- Reduction gear for the foot drives of a toy robot. The same gear is used at two places in each train, and must slow the motion 2.8 times at its input.
- It turns freely on a fixed 2 mm steel shaft.
- Input: a 10-tooth pinion, 9.5 mm away, module 0.5, 20° pressure angle, profile shift +0.3.
- Output: at one place a 28-tooth gear 9.5 mm away, at the other a 26-tooth gear 9.0 mm away. Both have a shift of -0.3. They are 2.3 and 2.5 mm wide.
- Length between the bosses beside it: 5.8 mm.
- Speed up to about 1,550 rpm. With the wheel held, 9.1 N at the output teeth.
- Greased, in a closed box.
- 400,000 a year.

A ratio of 2.8 from a 10-tooth pinion asks for 28 teeth, and the output centre distances ask for 10 teeth. Both sit on one piece, so no joint has to carry the torque.

Ten teeth would be undercut at the root. The pinion therefore has a shift of +0.3 and the wheel -0.3, which keeps the centre distances standard. It also leaves nearly 1 mm of wall between the pinion's roots and the bore.

The wheel is 2.3 mm wide. The pinion is 3.2 mm wide, so it covers the 2.5 mm output gear with some sideways error. At 9.1 N its teeth bear about 9.1 / (2.5 × 0.5 × 0.28) = 26 MPa, which acetal stands for a short stall.

Acetal also runs well on steel with little grease. The bore is 2.12 mm, 0.12 mm of play. At 5.5 mm long, the gear has 0.3 mm of end float. It is injection moulded; cutting teeth on 400,000 gears would cost far more.

The part in build123d (millimetres):

```python
"""Compound gear."""

import math
from build123d import *

Z = Vector(0, 0, 1)
PIN_PLAY = 0.12
MODULE, PRESSURE_ANGLE, SHIFT, BACKLASH = 0.5, 20, 0.3, 0.1
PINION_TEETH = 10
WHEEL_TEETH = 28
GEAR_W, PINION_W = 2.3, 3.2
SHAFT_D = 2


def tan(degrees):
    return math.tan(math.radians(degrees))


def polar(radius, degrees):
    return radius * math.cos(math.radians(degrees)), radius * math.sin(math.radians(degrees))


def gear_face(teeth, shift, phase=0):
    """Involute teeth about z, with one tooth at the phase angle."""
    pitch = MODULE * teeth / 2
    base, root, tip = pitch * math.cos(math.radians(PRESSURE_ANGLE)), pitch - MODULE * (1.25 - shift), pitch + MODULE * (shift + (0.85 if shift > 0 else 1))
    involute = lambda r: math.degrees(math.sqrt((r / base) ** 2 - 1) - math.acos(base / r)) if r > base else 0
    thick = MODULE * (math.pi / 2 + 2 * shift * tan(PRESSURE_ANGLE)) - BACKLASH / 2
    half = lambda r: math.degrees(thick / 2 / pitch) + involute(pitch) - involute(r)
    start, edges = max(base, root), []
    for middle in (phase + 360 * k / teeth for k in range(teeth)):
        for way in (-1, 1):
            edges.append(Edge.make_three_point_arc(*(polar(r, middle + way * half(r)) for r in (start, (start + tip) / 2, tip))))
            if start > root:
                edges.append(Edge.make_line(*(polar(r, middle + way * half(start)) for r in (root, start))))
        edges.append(Edge.make_line(polar(tip, middle - half(tip)), polar(tip, middle + half(tip))))
        edges.append(Edge.make_line(polar(root, middle + half(start)), polar(root, middle + 360 / teeth - half(start))))
    return Face(Wire(edges))


def spur(teeth, shift, start, end):
    """A pinion has a tooth on x, and a wheel a gap."""
    return Solid.extrude(Pos(0, 0, start) * gear_face(teeth, shift, 0 if shift > 0 else 180 / teeth), Z * (end - start))


with BuildPart() as gear:
    add(spur(WHEEL_TEETH, -SHIFT, 0, GEAR_W))
    add(spur(PINION_TEETH, SHIFT, GEAR_W, GEAR_W + PINION_W))
    Hole((SHAFT_D + PIN_PLAY) / 2)

result = gear.part
```
